- Job: floor and back wall of the slot through which a robot's lidar looks out; it also carries the sliding bumper.
- Datum: the lidar's axis, at the top of the chassis' front wall. That wall is round, radius 164 mm about a point 133 mm behind the axis.
- Lidar: 38 mm across, passes through; it looks out between 3.5 and 19.5 mm up, forwards and a little behind both sides.
- Bumper flange: underside 29.8 mm up, inner radius 153.5 mm about the same point. It weighs about 2 N, slides 4 mm back, and must stay level.
- Circuit board: underside 20.5 mm up, out to 94 mm each side.
- Battery bay: front face 26.2 mm behind the axis.
- Two hollow chassis posts, 36 mm each side and 4 mm ahead, end 9.5 mm below the datum, with a 3.8 mm hole on top.
- 200,000 a year.

The bumper needs support high above the deck, yet anything in front of the lidar blinds it. So I use few and thin supports.

The floor is 2.5 mm thick, with a 39 mm hole for the lidar. A 2.2 mm back wall starts at the battery bay and slants rearward at both sides. Its middle stops 19 mm up, 1.5 mm under the board. Only its two ends, more than 133 mm from the centreline, rise to 29.75 mm and carry the flange.

They lie behind the bumper's weight, so two posts stand further forward, at the edge of the floor, 26° either side of straight ahead as seen from the front wall's centre. Each is about 2.5 mm wide and 4.8 mm deep at its foot and hides about 4° of the view. All four rests end 0.05 mm below the nominal flange.

Two 6 mm bosses reach down to the chassis posts and take screws from below.

The deck is moulded in black ABS, which returns little stray light. A two-plate mould does it, since everything stands straight up or down.

CAD program (OpenSCAD, mm):

```openscad
// Lidar deck. The front faces -y and up is +z; the brief's datum lies at (0, -133, 58.5).

$fn = 360;
eps = 0.01;

DRAFT = 1;
RIB_DRAFT = 0.6;
PIN_DRAFT = 0.5;
PILOT = 2.5;
BOSS = 6;
SIDES = [1, -1];  // left, right
FRONT_WALL_R = 164;
FLANGE_Z = 88.3;
SLOT_Z0 = 61;
POST_ANGLE = 26;
REST_X = 133;
REST_Z = FLANGE_Z - 0.05;  // the ends of the slot's back wall rise to the flange, behind the bumper's centre of mass
LIDAR_Y = -133;
LIDAR_D = 38;
LIDAR_DECK_Z = 58.5;
DECK_TOWERS = [for (s = SIDES) [s * 36, -137]];
DECK_BOSS_Z = 49;
BAY_Y0 = -104.4;
BOARD_Z = 79;

WALL = 2.2;
PILOT_DEPTH = 10;

function polar(r, angle) = [r * cos(angle - 90), r * sin(angle - 90)];

// Part of a ring round the body; angles count from the front toward the left.
module band(r0, r1, a0, a1) {
    angles = [a0, (a0 + a1) / 2, a1];
    polygon(concat(
        [for (a = angles) polar(r1, a)],
        [for (i = [2:-1:0]) polar(r0, angles[i])]
    ));
}

// A convex outline extruded from a up to b: true to size at a, and drafted by lean toward b.
module block(a, b, lean = DRAFT) {
    hull() {
        translate([0, 0, a]) linear_extrude(eps) children();
        translate([0, 0, b - eps]) linear_extrude(eps)
            offset(delta = -(b - a) * tan(lean)) children();
    }
}

// Everything behind the slot's back wall.
module behind() {
    polygon([
        [-160, -80], [-75, BAY_Y0 - 2.4], [75, BAY_Y0 - 2.4], [160, -80],
        [200, 180], [-200, 180]
    ]);
}

// The floor and the back wall, whose ends rise to the flange.
module floor_and_wall() {
    lean_in = (REST_Z - SLOT_Z0) * tan(RIB_DRAFT);
    notch_in = (REST_Z - BOARD_Z + 1.5) * tan(DRAFT);

    difference() {
        hull() {
            translate([0, 0, LIDAR_DECK_Z])
                cylinder(r = FRONT_WALL_R, h = SLOT_Z0 - LIDAR_DECK_Z);
            translate([0, 0, SLOT_Z0])
                cylinder(r1 = FRONT_WALL_R, r2 = FRONT_WALL_R - lean_in, h = REST_Z - SLOT_Z0);
        }

        // the slot, in front of the wall
        difference() {
            translate([-180, -180, SLOT_Z0]) cube([360, 200, REST_Z - SLOT_Z0 + eps]);
            block(SLOT_Z0 - eps, REST_Z + 2 * eps, RIB_DRAFT)
                translate([0, -WALL]) behind();
        }

        // the back of the floor, and the drafted back of the wall
        translate([0, 0, LIDAR_DECK_Z - 1])
            linear_extrude(REST_Z - LIDAR_DECK_Z + 2) behind();
        block(SLOT_Z0, REST_Z + eps, -RIB_DRAFT) behind();

        // the lower stretch between the wall's two ends
        rotate([90, 0, 0]) linear_extrude(180) polygon([
            [-REST_X + notch_in, BOARD_Z - 1.5], [REST_X - notch_in, BOARD_Z - 1.5],
            [REST_X, REST_Z], [REST_X, REST_Z + 1],
            [-REST_X, REST_Z + 1], [-REST_X, REST_Z]
        ]);
    }
}

// The black floor and back wall of the lidar's slot; two posts and the wall's two ends carry the bumper's flange.
module lidar_deck() {
    boss_h = LIDAR_DECK_Z - DECK_BOSS_Z;

    difference() {
        union() {
            floor_and_wall();

            for (s = SIDES)
                block(SLOT_Z0 - eps, REST_Z, RIB_DRAFT)
                    band(FRONT_WALL_R - 5, FRONT_WALL_R - 0.2,
                         s * POST_ANGLE - 0.45, s * POST_ANGLE + 0.45);

            for (c = DECK_TOWERS)
                translate([c[0], c[1], DECK_BOSS_Z])
                    cylinder(r1 = BOSS / 2, r2 = BOSS / 2 + boss_h * tan(RIB_DRAFT), h = boss_h + eps);
        }

        translate([0, LIDAR_Y, LIDAR_DECK_Z - 1])
            cylinder(d = LIDAR_D + 1, h = SLOT_Z0 - LIDAR_DECK_Z + 2);

        // pilot holes from the bosses' tips
        for (c = DECK_TOWERS)
            translate([c[0], c[1], DECK_BOSS_Z - eps])
                cylinder(r1 = PILOT / 2, r2 = PILOT / 2 - PILOT_DEPTH * tan(PIN_DRAFT), h = PILOT_DEPTH + eps);
    }
}

lidar_deck();
```
